Please design the fixed base of a desktop robot arm, 2,000 a year, for indoor benches. Measure from the bench on the turning axis, +x to the rear.

- Servo inside, output up on the axis: case 39.8 × 19.8 mm, x = −9.8 to 30, from 2 mm up. Lugs 2.5 mm thick, undersides at 29 mm, 4.4 mm holes at x = −13.9 and 34.1, y = ±5. Crown ends at 39 mm, its 13 mm boss at 40 mm. It turns with 0.59 N m and is pulled upwards with 26 N.
- Turntable: 92 mm across, underside at 44 mm, 10 mm hub down to 40.7 mm. It rolls on five beads (6 mm, running on 5.7 mm) at 38 mm radius, on radial pins 1.59 × 9.53 mm. One bead may carry 28 N.
- The servo's lead leaves rearwards at bench level; its plug is 7.8 × 2.5 mm.
- Four No. 4 wood screws at 45° on a 108 mm circle. A plate lies over the rear two, 3 mm up.

The base must hold a servo, carry five rolling beads and screw to a bench. One ABS moulding does all three, and 2,000 a year pays for its mould.

It is a hollow cone, 98.5 mm at the foot, 92 mm at the top and 42 mm high, with 2.5 mm walls. The slope gives the mould ample draft.

The servo hangs from four bosses that end on top of its lugs, so the 26 N upward pull presses it against plastic and not on its screws. A 4.2 mm step on each boss enters the lug's hole and centres the servo.

The pins lie flush in slots in the top, which puts the beads' running height at 44 mm. Round pockets with 0.25 mm of play hold the beads, and the wall bulges underneath to stay 1.5 mm thick round them. Under the last 0.6 mm at each end of a pin's slot, beyond the bulge, it is 0.9 mm; the pins bear mostly on the bulge. A 19 mm bore clears the servo's boss and the hub.

The rear notch, 9.5 × 4.5 mm, lets the plug through. The four tabs are 3 mm thick, the height at which the plate lies.

The part in CadQuery (millimetres):

```python
"""Base shell."""

import math
import cadquery as cq

MEDIUM = dict(length=39.8, axis=9.8, lug_t=2.5, pitch_x=48, pitch_y=10)  # HS-485HB
SHELL_FOOT_D, SHELL_TOP_D, SHELL_H, SHELL_WALL, SHELL_EDGE_R, SHELL_BORE = 98.5, 92, 42, 2.5, 0.8, 19
TAB_CIRCLE, TAB_TIP, TAB_ROOT_W, TAB_TIP_W, TAB_T, TAB_EDGE_R, TAB_BORE, TAB_SLOT = 108, 60.5, 15, 8, 3, 0.5, 3.2, 4.4
NOTCH_W, NOTCH_H = 9.5, 4.5
BEADS = 5
BEAD_D = 6
BEAD_CIRCLE = 76
BEAD_PLAY = 0.25
PIN_D, PIN_L, PIN_PLAY = 1.59, 9.53, 0.2
BASE_LUG_Z, BOSS_D, BOSS_TIP_D, BOSS_TIP_H, BOSS_PILOT = 29, 6.5, 4.2, 1.5, 2.4
DRAFT = 1


def case_middle(servo):
    return servo["length"] / 2 - servo["axis"]


def lug_holes(servo):
    return [(case_middle(servo) + i * servo["pitch_x"] / 2, j * servo["pitch_y"] / 2) for i in (-1, 1) for j in (-1, 1)]


PIN_Z = SHELL_H - PIN_D / 2


def bead_places():
    return cq.Workplane(origin=(0, 0, PIN_Z)).polarArray(BEAD_CIRCLE / 2, 180, 360, BEADS)


def shell_room():
    """The hollow under the shell, with the bosses and the bulges under the beads left standing in it."""
    slope = (SHELL_FOOT_D - SHELL_TOP_D) / 2 / SHELL_H
    ceiling, foot = SHELL_H - SHELL_WALL, SHELL_FOOT_D / 2 - SHELL_WALL
    seat = BASE_LUG_Z + MEDIUM["lug_t"]
    room = cq.Workplane(obj=cq.Solid.makeCone(foot, foot - slope * ceiling, ceiling))
    room = room.faces(">Z").edges().fillet(SHELL_WALL / 2)
    room = room.cut(bead_places().sphere(BEAD_D / 2 + BEAD_PLAY + 1.5))

    lugs = cq.Workplane(origin=(0, 0, seat)).pushPoints(lug_holes(MEDIUM))
    room = room.cut(lugs.circle(BOSS_D / 2).extrude(ceiling - seat, taper=-DRAFT))
    tips = cq.Workplane(origin=(0, 0, seat - BOSS_TIP_H)).pushPoints(lug_holes(MEDIUM))
    room = room.cut(tips.circle(BOSS_TIP_D / 2).extrude(BOSS_TIP_H))  # locates the servo's lug
    pilots = cq.Workplane(origin=(0, 0, seat - BOSS_TIP_H)).pushPoints(lug_holes(MEDIUM))
    return room.union(pilots.circle(BOSS_PILOT / 2).extrude(ceiling - seat + BOSS_TIP_H, taper=0.6))


def notch():
    """The lead's way out through the shell's foot."""
    top_w = NOTCH_W - 2 * NOTCH_H / math.tan(math.radians(87))
    return (
        cq.Workplane("YZ")
        .polyline([(-NOTCH_W / 2, 0), (NOTCH_W / 2, 0), (top_w / 2, NOTCH_H), (-top_w / 2, NOTCH_H)])
        .close()
    )


root = SHELL_FOOT_D / 2 - SHELL_WALL
tab_outline = (
    cq.Sketch()
    .polygon([
        (root, -TAB_ROOT_W / 2),
        (TAB_TIP, -TAB_TIP_W / 2),
        (TAB_TIP, TAB_TIP_W / 2),
        (root, TAB_ROOT_W / 2),
        (root, -TAB_ROOT_W / 2),
    ])
    .vertices(">X")
    .fillet(1.5)
)
tab = (
    cq.Workplane()
    .placeSketch(tab_outline)
    .extrude(TAB_T, taper=DRAFT)
    .faces(">Z")
    .edges()
    .fillet(TAB_EDGE_R)
)

shell = cq.Workplane(obj=cq.Solid.makeCone(SHELL_FOOT_D / 2, SHELL_TOP_D / 2, SHELL_H))
shell = shell.faces(">Z").edges().fillet(SHELL_EDGE_R)
for angle in (45, 135, 225, 315):
    shell = shell.union(tab.rotate((0, 0, 0), (0, 0, 1), angle))
shell = shell.cut(
    cq.Workplane()
    .polarArray(TAB_CIRCLE / 2, 45, 360, 4)
    .slot2D(TAB_SLOT, TAB_BORE)
    .extrude(TAB_T, taper=-DRAFT)
)
shell = shell.cut(shell_room())
shell = shell.cut(cq.Workplane(origin=(0, 0, SHELL_H)).circle(SHELL_BORE / 2).extrude(-SHELL_WALL))
shell = shell.cut(notch().extrude(SHELL_FOOT_D / 2))

# pockets for the beads, slots for their pins
shell = (
    shell.cut(bead_places().sphere(BEAD_D / 2 + BEAD_PLAY))
    .cut(bead_places().circle(BEAD_D / 2 + BEAD_PLAY + 0.05).extrude(PIN_D))
    .cut(bead_places().box(PIN_L + 2 * BEAD_PLAY, PIN_D + PIN_PLAY, PIN_D))
)

result = shell
```
